Each cooler of our transformer comes off the full tank at two shut valves, one 1300 mm above the other. This part is the cooler's half of one such joint. All sizes start from the centre of its sealing face.

The cooler's header pipe, 88.9 outside with a 4 mm wall, ends 5 mm behind that face. The valve opposite is 150 square, with four M16 threads on a 160 circle, on the diagonals. Its lip, from 80 to 100 across and 4 high, must close on metal, inside a gasket that reaches 136.

A filled cooler weighs about 3.4 kN by estimate, centred 573 mm out. In transport, 1 g along the tank therefore bends each joint with 3.4 × 0.573 / 2 = 0.97 kN m. Oil stands at up to 49 kPa and 95 °C, and the weather is the open air's. Twelve per transformer make 2,400 a year.

The joint must seal, come apart on site and carry a heavy cooler that sticks out. I make the flange from 15 mm S235 plate, cut by laser and welded to the header. The bolt holes are drilled in a jig.

The bore is 89.3, so the header slips in with 0.4 mm of play. As the pipe stops 5 mm short, a weld fits inside the bore without standing above the sealing face. The valve's lip still lands on a ring of metal 5 mm wide, from 89.3 to 100.

The outline is 150 square like the valve. Its 18 mm corners run almost concentric with the 18 mm bolt holes and leave about 9 mm of metal round them. The holes begin 3 mm outside the gasket.

In transport a bolt takes 974,000 / (2 × 113) = 4.3 kN. Across the corner, where the plate leaves the pipe, that gives 4,300 × 35.5 / (123 × 15² / 6) = 33 MPa.

Tightening bends the corners more, as they overhang the valve's lip. At 60 N m and a torque factor of 0.2, a bolt pulls 60 / (0.2 × 0.016) = 19 kN, which gives about 145 MPa. With all of the transport load on top that makes 178 MPa, under the 235 MPa at which S235 yields. By estimate the gasket takes up to 9 kN of each bolt's pull, and the other 10 kN exceeds the 4.3 kN of transport. The 200 N m usual for an M16 of class 8.8 would give about 480 MPa and bend the corners for good, so the assembly drawing must call for 60 N m, by torque wrench.

The part in build123d (millimetres):

```python
"""Radiator flange."""

from functools import cache
from math import cos, radians, sin
from build123d import *

CLEAR = {5: 5.5, 6: 6.6, 8: 9, 10: 11, 12: 14, 16: 18, 20: 22, 24: 26}
WELD_PLAY = 0.4  # of a hole round what is welded into it
HEADER_D = 88.9
DN80_SIDE = 150
DN80_T = 15
DN80_CIRCLE = 160


def polar(r, angle):
    return r * cos(radians(angle)), r * sin(radians(angle))


def circle_of(d, count, start=None):
    """A bolt circle, astride the axes unless its start is given."""
    return [polar(d / 2, (180 / count if start is None else start) + 360 * k / count) for k in range(count)]


def sized(points, d):
    return [(x, y, d) for x, y in points]


def flat(outline, t, holes=()):
    """An outline with holes (x, y, d), t thick from z = 0."""
    with BuildPart() as part:
        with BuildSketch():
            add(outline)
            for size in sorted({d for _, _, d in holes}):
                with Locations(*[(x, y) for x, y, d in holes if d == size]):
                    Circle(size / 2, mode=Mode.SUBTRACT)
        extrude(amount=t, dir=(0, 0, 1))
    return part.part


def plate(length, width, t, holes=(), corner=0):
    with BuildSketch() as outline:
        Rectangle(length, width)
        if corner:
            fillet(outline.vertices(), corner)
    return flat(outline.sketch, t, holes)


@cache
def square_flange(side, t, circle, bolt, bore):
    return plate(side, side, t, [(0, 0, bore), *sized(circle_of(circle, 4), bolt)], corner=18)


result = square_flange(DN80_SIDE, DN80_T, DN80_CIRCLE, CLEAR[16], HEADER_D + WELD_PLAY)
```
